Design the link that turns a cam's motion into a straight lift of a rubber suction pad.

Measured up from the worktop:
- The cam shaft's axis is at 63 mm, horizontal. The cam is acetal, 16 mm in diameter and 14 mm long, centred 2.25 mm off that axis. It points down when released and up when locked.
- A guide in the base surrounds the link from 42 to 100 mm. Inside it measures 33.6 mm across the shaft by 15 mm along it at the mouth, and narrows by 0.6° a side going up. The link enters from below, and the shaft is pushed through afterwards.
- The pad is 3 mm rubber, moulded round the link's lower end. Its edge is clamped at 56 mm radius.

The pull reaches 480 N and may last 15 minutes at a time. Grease and some water are present. Quantity: 100,000 a year.

A steady 480 N pull on a small section calls for a stiff plastic that creeps little, so I choose PA6 with 30 % glass, injection moulded.

The foot is a disc of 31 mm radius and 3.5 mm thick. It leaves 25 mm of free rubber out to the clamped edge, enough to stretch gently over the lift. Ten 6 mm holes let the rubber key through.

A blade 32 mm wide and 4.5 mm thick runs up in the guide. Below the cam it is thinned to 2.6 mm between 3.5 mm rims.

The eye is a long oval, 16.3 mm high, with room for the cam to sway 2.25 mm each way plus 0.2 mm. So the cam lifts the blade without pushing it sideways. The eye is 13 mm long. The round cam bears on its flat roof along a line, at 480 / 13 = 37 N/mm. With moduli of 2,700 MPa for the acetal and 6,000 MPa for the damp nylon, and a Poisson's ratio of 0.35, the contact modulus is 2,120 MPa and the peak pressure √(37 × 2,120 / (π × 8)) = 56 MPa. The eye's draft gathers the load toward the middle; at twice the mean there, the peak is 56 × √2 = 79 MPa. Acetal begins to yield in such a contact at about 1.8 × 62 = 110 MPa, so it holds, though the cam may take a slight flat. Beside the eye the blade alone leaves 2 × 5.4 × 4.5 mm, about 10 MPa.

The part in FreeCAD (millimetres):

```python
"""Lifter."""

import math

import FreeCAD as App
import Part
from FreeCAD import Vector

SHAFT_Z = 63
DRAFT = 0.6
PLAY = 0.2  # a side, between mouldings that slide or run
DISC_R = 31
DISC_T = 3.5
DISC_COVER = 2
BLADE_HALF, BLADE_TOP, BLADE_T, YOKE_T, EYE_L, RIM_W = 16, 81, 2.6, 4.5, 13, 3.5
BOSS_Z, DISC_TOP = DISC_T + 2 * DISC_COVER, DISC_T + DISC_COVER
DISC_ROOF = [(DISC_R, DISC_TOP - 0.3), (0, DISC_TOP + 0.3), (-DISC_R, DISC_TOP - 0.3)]  # draft from the parting
THROW = 2.25
CAM_R = 8

# Hangs on the cam and lifts the middle of the pad
cam_z, slot = SHAFT_Z - THROW, 2 * CAM_R + 1.5 * PLAY


def profile(x, points):
    """Face across X through (y, z) points."""
    corners = [Vector(x, y, z) for y, z in points]
    return Part.Face(Part.makePolygon(corners + corners[:1]))


def edges_along_y(shape):
    return [e for e in shape.Edges if abs(e.tangentAt(e.FirstParameter).y) > 0.99]


def drafted_slot(length, width, draft):
    """Slot along X through the eye, narrowing by the draft from y = 0 to both ends."""
    half, r, end = (length - width) / 2, width / 2, EYE_L / 2
    end_r = r - end * math.tan(math.radians(draft))
    upper = [(end, end_r), (0, r), (-end, end_r)]
    lower = [(-end, -end_r), (0, -r), (end, -end_r)]
    middle = profile(-half, upper + lower).extrude(Vector(2 * half, 0, 0))
    rounds = [
        profile(side * half, [(-end, 0), (end, 0)] + upper).revolve(
            Vector(side * half, 0, 0), Vector(0, side, 0), 180
        )
        for side in (-1, 1)
    ]
    body = middle.multiFuse(rounds).removeSplitter()
    return body.translated(Vector(0, 0, cam_z))


# Disc, with holes that key the rubber
disc = profile(-DISC_R, [(-DISC_R, DISC_COVER), (DISC_R, DISC_COVER), *DISC_ROOF])
disc = disc.extrude(Vector(2 * DISC_R, 0, 0)).common(Part.makeCylinder(DISC_R - 0.1, BOSS_Z))
for i in range(10):
    angle = math.radians(18 + 36 * i)
    disc = disc.cut(Part.makeCylinder(3, BOSS_Z, Vector(24 * math.cos(angle), 24 * math.sin(angle), 0)))

# Blade, thinned between its rims
blade = Part.makeBox(
    2 * BLADE_HALF, YOKE_T, BLADE_TOP - DISC_TOP + 1, Vector(-BLADE_HALF, -YOKE_T / 2, DISC_TOP - 1)
)
blade = blade.makeFillet(10, [e for e in edges_along_y(blade) if e.CenterOfMass.z > BLADE_TOP - 1])
pocket = Part.makeBox(
    2 * (BLADE_HALF - RIM_W),
    (YOKE_T - BLADE_T) / 2,
    cam_z - CAM_R - BOSS_Z - 8,
    Vector(RIM_W - BLADE_HALF, BLADE_T / 2, BOSS_Z + 2),
)
pocket = pocket.makeFillet(3, edges_along_y(pocket))
lifter = disc.fuse(blade).cut(pocket).cut(pocket.mirror(Vector(0, 0, 0), Vector(0, 1, 0)))

# Long oval eye for the cam
eye = drafted_slot(2 * (THROW + PLAY) + slot + 6, slot + 6, DRAFT)
opening = drafted_slot(2 * (THROW + PLAY) + slot, slot, -DRAFT)
lifter = lifter.fuse(eye).cut(opening).removeSplitter()

result = lifter
Part.show(result)
```
